Job: the piston of a double-acting air cylinder, 40 mm bore, 10 bar. It must stroke 15 mm between cover faces 31 mm apart. Air enters through 2.5 mm holes centred 1 and 30 mm above the lower face, and the seal may not cross them.

It carries these bought rings:
- guide ring 40 × 37 × 2.5, split
- magnet ring 39 × 31 × 3, split
- seal 40 × 34 × 2.4
- two bumpers 30 × 22 × 2.5, each with a snap foot 31.4 × 0.8

The rod comes from above. Its pilot is 11.96 in diameter and 4.7 long, under a 15.96 shoulder, and bears with its end. An O-ring 12 × 1.5 seals round the pilot. A countersunk M6 × 16 screw holds the rod from below and sees 3.2 kN when the stroke stops. Make 400 a year.

Length comes first. The bumpers sit 1.5 deep and stand 1 mm proud at each face, so the body is 31 − 15 − 2 = 14 mm tall. It is turned from 6061-T6, which is light and does not disturb the magnet, then anodised. Lands, grooves and pilot bore are cut in one chucking.

At 39.5 diameter the metal stays off the bore and the guide ring carries it. From below come guide ring, magnet and seal. The seal's groove ends at 11.85, so at full stroke it stops at 27.85, under the upper air hole's edge at 28.75.

Each bumper recess has an undercut that holds the snap foot. The rod's end rests 6 mm down in a 12 mm bore, with a 14.4 seat above it for the O-ring. The screw's head lies flush with the recess floor, so only rubber meets the cover.

The part in OpenSCAD (millimetres):

```openscad
// Piston. z = 0 is its underside, which rests 1 mm above the lower cover face.

$fn = 96;
eps = 0.01;

STROKE = 15;
BORE = 40;
SMALL_LEAD = 0.3;  // lead-in at the mouth of the O-ring's seat
BODY_H = 51;
SEAT_DEPTH = 10;
BUMPER_OD = 30;
BUMPER_T = 2.5;
BUMPER_SINK = 1.5;
BUMPER_FOOT_D = 31.4;  // snaps under the lip of the piston's recess
BUMPER_FOOT = 0.8;
PISTON_Z = SEAT_DEPTH + BUMPER_T - BUMPER_SINK;
PISTON_H = BODY_H - 2 * PISTON_Z - STROKE;
PISTON_D = 39.5;
PISTON_CHAMFER = 0.8;
WEAR_AT = 1.4;
WEAR_ROOT = 37;
WEAR_GROOVE = 2.65;
MAGNET_AT = 5.05;
MAGNET_ROOT = 31;
MAGNET_GROOVE = 3.15;
PISTON_SEAL_AT = 9.2;
PISTON_SEAL_ROOT = 34;
PISTON_SEAL_GROOVE = 2.65;
PISTON_GROOVES = [
    [WEAR_AT, WEAR_ROOT, WEAR_GROOVE],
    [MAGNET_AT, MAGNET_ROOT, MAGNET_GROOVE],
    [PISTON_SEAL_AT, PISTON_SEAL_ROOT, PISTON_SEAL_GROOVE]
];
ROD_PILOT = 6;  // the rod's end lies this deep in the piston
PILOT_D = 12;
ROD_RING_SEAT_D = 14.4;
ROD_RING_SEAT = 1.9;
PISTON_SCREW_HEAD = 13.44;
PISTON_SCREW_HOLE = 6.6;

floor_z = PISTON_H - BUMPER_SINK;

// The half section of a round piece, from its [diameter, z] corners.
module turned(outline) {
    polygon([for (p = outline) [p[0] / 2, p[1]]]);
}

module body() {
    turned([
        [0, 0],
        [PISTON_D - 2 * PISTON_CHAMFER, 0],
        [PISTON_D, PISTON_CHAMFER],
        [PISTON_D, PISTON_H - PISTON_CHAMFER],
        [PISTON_D - 2 * PISTON_CHAMFER, PISTON_H],
        [0, PISTON_H]
    ]);
}

// The bumper's recess, from its floor at z = 0 up through the mouth.
module bumper_recess() {
    square([BUMPER_OD / 2, BUMPER_SINK + eps]);
    square([BUMPER_FOOT_D / 2, BUMPER_FOOT]);
}

// The O-ring's seat and the rod's pilot bore.
module rod_seat() {
    step = floor_z - ROD_RING_SEAT;
    turned([
        [0, floor_z + eps],
        [ROD_RING_SEAT_D + 2 * SMALL_LEAD, floor_z + eps],
        [ROD_RING_SEAT_D + 2 * SMALL_LEAD, floor_z],
        [ROD_RING_SEAT_D, floor_z - SMALL_LEAD],
        [ROD_RING_SEAT_D, step],
        [PILOT_D, step],
        [PILOT_D, PISTON_H - ROD_PILOT],
        [0, PISTON_H - ROD_PILOT]
    ]);
}

// The countersunk screw hole, open to the lower recess.
module screw_hole() {
    turned([
        [0, BUMPER_SINK - eps],
        [PISTON_SCREW_HEAD, BUMPER_SINK - eps],
        [PISTON_SCREW_HEAD, BUMPER_SINK],
        [PISTON_SCREW_HOLE, BUMPER_SINK + (PISTON_SCREW_HEAD - PISTON_SCREW_HOLE) / 2],
        [PISTON_SCREW_HOLE, BUMPER_SINK + PISTON_H],
        [0, BUMPER_SINK + PISTON_H]
    ]);
}

rotate_extrude()
difference() {
    body();
    for (g = PISTON_GROOVES)
        translate([g[1] / 2, g[0]])
            square([(BORE - g[1]) / 2, g[2]]);
    translate([0, floor_z]) bumper_recess();
    translate([0, BUMPER_SINK]) mirror([0, 1]) bumper_recess();
    rod_seat();
    screw_hole();
}
```
